On our mower a long front arm pitches about the chassis on two pivots. This is the arm's half of the left pivot. A mirrored one, on its own drawing, serves the right.

Datum: the pivot axis, rearward and up positive.
- The arm ends in a cross tube 38.1 mm high and 19 mm deep, centred on the pivot's height, with its rear face at -33 mm. Your part joins it there.
- Outboard, past a 3.6 mm gap, stands the chassis lug. A shoulder screw comes through it: shoulder 10 mm, thread M8.
- A second M8 screw, 50 mm from the pivot and 30° below level to the rear, has its head in the lug's arc slot and ends the travel.
- The chassis beam, 38.1 mm square and tilted 7° with its front edge low, is centred at 62 mm and 39 mm up.

Travel is 30° each way. Lifting the arm's nose by hand against the stop puts 176 N m on this ear. Mud, rain. 50 a year.

Both screws need thread, and the pivot screw must not lean on its thread. So the ear is thick: 19.05 mm of S235, laser-cut, then bored and tapped. The shoulder is let 10 mm into the outer face and carries the side load. The remaining 9 mm is M8 thread. The stop screw's thread goes right through.

The foot is 34 mm high. That is all the flat of the tube's face: the 2 mm left above and below are its rounded corners, and the weld there runs on to them. The lift bends this section with 176 N m: 176000 / (19.05 x 34² / 6) = 48 MPa.

From the foot the outline runs tight round the pivot with a radius of 17 mm, and down to the stop screw with 11 mm. This low tail passes under the chassis beam. With the arm's nose 30° down the tail swings up, and still clears the beam's edge by more than 6 mm.

CAD program (CadQuery, mm):

```python
"""Spine ear. Its tail passes under the chassis beam."""

import math
import cadquery as cq


def sin(degrees):
    return math.sin(math.radians(degrees))


def cos(degrees):
    return math.cos(math.radians(degrees))


EAR_PLATE = 19.05  # the hinges' ears, which are bored and tapped
SPINE_ROOT = -95
PITCH_X = -62
BUSH = (10, 16, 8, 22, 3)  # bore, outside, length, flange, its thickness
PIVOT_SEAT = 10
HINGE_FOOT = 34  # where lugs and ears are welded to the spine's tubes, from one corner of the tube to the other
PITCH_STOP = (50, -30)


def belt_round(lobes):
    """The outline drawn tight round circles (x, y, radius), which are listed anticlockwise."""
    normals = []
    for (ax, ay, ra), (bx, by, rb) in zip(lobes, lobes[1:] + lobes[:1]):
        length = math.hypot(bx - ax, by - ay)
        normals.append(math.degrees(math.atan2(by - ay, bx - ax) - math.acos((ra - rb) / length)))

    def on_lobe(lobe, angle):
        x, y, r = lobe
        return x + r * cos(angle), y + r * sin(angle)

    outline = cq.Workplane("XY").moveTo(*on_lobe(lobes[0], normals[-1]))
    for k, lobe in enumerate(lobes):
        following = lobes[(k + 1) % len(lobes)]
        middle = normals[k - 1] + (normals[k] - normals[k - 1]) % 360 / 2
        outline = outline.threePointArc(on_lobe(lobe, middle), on_lobe(lobe, normals[k]))
        outline = outline.lineTo(*on_lobe(following, normals[k]))
    return outline.close()


def spigot_seat(d, face, depth):
    """A bore with a lead-in, from a face at z and depth along z."""
    lead_in = face + math.copysign(0.5, depth)
    return (
        cq.Workplane("XZ")
        .polyline([(0, face), (d / 2 + 0.5, face), (d / 2, lead_in), (d / 2, face + depth), (0, face + depth)])
        .close()
        .revolve(360, (0, 0), (0, 1))
    )


def stop_at(stop, turn=0):
    """Where an ear's stop screw stands from the pivot, when the ear has turned so far."""
    radius, angle = stop
    return radius * cos(angle + turn), radius * sin(angle + turn)


def hinge_foot(reach):
    """The upper and the lower corner of a plate that is welded to a tube, reach from the pivot toward -x."""
    return [(1 - reach, side * (HINGE_FOOT / 2 - 1), 1) for side in (1, -1)]


lobes = [*hinge_foot(PITCH_X - SPINE_ROOT), (*stop_at(PITCH_STOP), 11), (0, 0, HINGE_FOOT / 2)]

ear = (
    belt_round(lobes)
    .extrude(EAR_PLATE)
    .faces(">Z")
    .workplane(origin=(0, 0, EAR_PLATE))
    .pushPoints([(0, 0), stop_at(PITCH_STOP)])
    .hole(8)
    .cut(spigot_seat(BUSH[0], EAR_PLATE, -PIVOT_SEAT))
)

result = ear
```
